- Needed: 500 a year, one for each oil-filled distribution transformer.
- Job: close the rear long side of the tank and pass heat from the oil to still air through at least 4.5 m².
- Datum: mid-length of the side is x 0; the upper edge of the tank's pan is z 0; the inner face of pan and upper band is y 0.
- An 8 mm thick band starts at z 650.
- Two 8 mm rods tie its outer edges, top and bottom.
- At x ±406 the side edges meet folded corner angles, which run from z -15 to 665.
- The tank is sealed. Its pressure goes from 31 kPa under the air's to 32.5 kPa over it at the lowest point of this wall.
- Mineral oil up to 100 °C inside; rain and -25 to +40 °C outside.
- It may stand out at most 300 mm from y 0.

Cooling surface sets the depth here, and depth sets the sheet. Eighteen fins fit the 812 mm width at 45 mm pitch. At 120 mm deep they would give 2.8 m², or 3.3 with tips and strips, short of the 4.5 asked. At 180 mm they give 18 x 2 x 0.18 x 0.65 = 4.2 m², and 4.7 in all.

Pressure bends each fin side between its folds. With 1.5 mm sheet the stress is 0.0325 x (180 / 1.5)² / 2 = 234 MPa, just under the 235 MPa yield of S235. In 1.0 mm sheet it would be 526 MPa. The margin is thin, so fin life needs a pressure-cycle test.

The wall is folded from coil, and the open fin ends are pinched shut and welded. A pinch of 1.4 mm a side would only narrow the 7 mm oil gap to 4.2 mm, and one that ran out before the folds would leave all 7 mm beside them. That is nearly three times the 1.5 mm sheet or more, too wide for a weld to close oil-tight. So the pinch is 3.5 mm a side, from root to tip, and the sheets touch along the whole seam. The shut ends are 3 mm thick, which is also the length of each rod's weld to a fin. The weld ridge runs out toward the band and the rods. Each fin side also has a shallow pressed bead, 360 x 26 mm. The flat sheet laps 15 mm behind pan and band.

CAD program (CadQuery, mm):

```python
"""Rear fin wall. No fin is deeper than 120 times its sheet, so that its folds stay elastic in the coldest tank, and up to the relief valve's lift."""

import cadquery as cq

SIDES = (-1, 1)
TANK_L = 878
PLATE = 5
BAND_T = 8
THICK_SHEET = 1.5
FIN_H, FIN_PITCH, FIN_GAP, FIN_TIP_R, PINCH_H, PINCH_FLAT, PINCH = 650, 45, 7, 3, 22, 3, 3.5
BEAD_L, BEAD_W, BEAD_DEPTH, BEAD_TAPER, FIN_SEAM_H, FIN_SEAM_RUN_OUT = 360, 26, 1.2, 60, 1.2, 8


class Wall:
    def __init__(self, fins, depth, sheet, beaded):
        self.fins = fins
        self.depth = depth
        self.sheet = sheet
        self.beaded = beaded


REAR_WALL = Wall(fins=18, depth=180, sheet=THICK_SHEET, beaded=True)
CORNER_LEG = 28
WALL_LAP = 15  # inside pan and band
FIN_ROD_D, FIN_ROD_OVER, FIN_ROD_IN, FIN_ROD_GAP = 8, 10, 3, 0.1
WALL_X = TANK_L / 2 - PLATE


def outline(corners, plane="XY"):
    """A closed outline through (u, v) corners."""
    return cq.Workplane(plane).polyline(corners).close()


def pinch(wall, skin=0):
    """The dent that a jaw leaves over z = 0, in one side of a fin's end, from root to tip; the sheets touch along its flat."""
    # In the oil the two dents cross past the middle, so that no film is left between the sheets
    foot = PINCH_FLAT + 2 * PINCH_H
    floor = [(0, PINCH * (1 + PINCH_FLAT / PINCH_H))] if skin else [(PINCH_FLAT, PINCH), (-PINCH_FLAT, PINCH)]
    return outline([(-foot, -PINCH), (foot, -PINCH), *floor], "XZ").extrude(wall.depth, both=True)


def fin(wall, skin=0):
    """One fin along y, its ends pinched shut under a welded ridge and a bead pressed into each side of a deep one; less a skin, the oil in it."""
    half, end, ridge = FIN_GAP / 2 + wall.sheet, FIN_H / 2, FIN_H / 2 + FIN_SEAM_H
    top = [(-half, end), (BAND_T, end), (BAND_T + FIN_SEAM_RUN_OUT, ridge), (wall.depth - FIN_SEAM_RUN_OUT, ridge), (wall.depth, end)]
    section = outline([(0, -ridge), (half, -end), (half, end), (0, ridge), (-half, end), (-half, -end)], "XZ")
    elevation = outline(top + [(y, -z) for y, z in reversed(top)], "YZ")
    body = (
        cq.Workplane()
        .box(2 * (half - skin), wall.depth, 2 * ridge)
        .translate((0, wall.depth / 2 - skin, 0))
        .edges("|Z and >Y")
        .fillet(FIN_TIP_R - skin)
    )
    for view in (section, elevation):
        if skin:
            view = view.offset2D(-skin, "intersection")
        body = body.intersect(view.extrude(2 * wall.depth, both=True))
    dent = pinch(wall, skin).val()
    for way in SIDES:
        flank = cq.Plane(origin=(way * (half - skin), wall.depth / 2, 0), xDir=(0, 0, 1), normal=(-way, 0, 0))
        for side in SIDES:
            place = flank.location * cq.Location(cq.Vector(side * FIN_H / 2, 0, 0))
            body = body.cut(cq.Workplane(obj=dent.moved(place)))
        if wall.beaded:
            body = body.cut(cq.Workplane(flank).slot2D(BEAD_L, BEAD_W).extrude(BEAD_DEPTH, taper=BEAD_TAPER))
    return body


def fin_rods(wall):
    """Across the lower and the upper ends of the fins, where the ridges run out at the tips; each weld is as long as the shut end is thick."""
    reach = (FIN_H + FIN_ROD_D) / 2 + FIN_ROD_GAP
    return [(wall.depth - FIN_ROD_IN, FIN_H / 2 + side * reach) for side in SIDES]


def make_fin_rods(wall):
    return (
        cq.Workplane("YZ")
        .pushPoints(fin_rods(wall))
        .circle(FIN_ROD_D / 2)
        .extrude((wall.fins - 1) * FIN_PITCH / 2 + FIN_ROD_OVER, both=True)
    )


def fin_row(wall, skin=0):
    """All the fins of a wall, or the oil in them."""
    one = fin(wall, skin).val()
    return (
        cq.Workplane(origin=(0, 0, FIN_H / 2))
        .rarray(FIN_PITCH, 1, wall.fins, 1)
        .eachpoint(lambda place: one.moved(place), useLocalCoordinates=True)
    )


wall = REAR_WALL
half_length = WALL_X

result = (
    cq.Workplane()
    .box(2 * (half_length - CORNER_LEG), wall.sheet, FIN_H + 2 * WALL_LAP)
    .translate((0, -wall.sheet / 2, FIN_H / 2))
    .union(fin_row(wall))
    .cut(fin_row(wall, wall.sheet))
    .cut(make_fin_rods(wall))
)
```
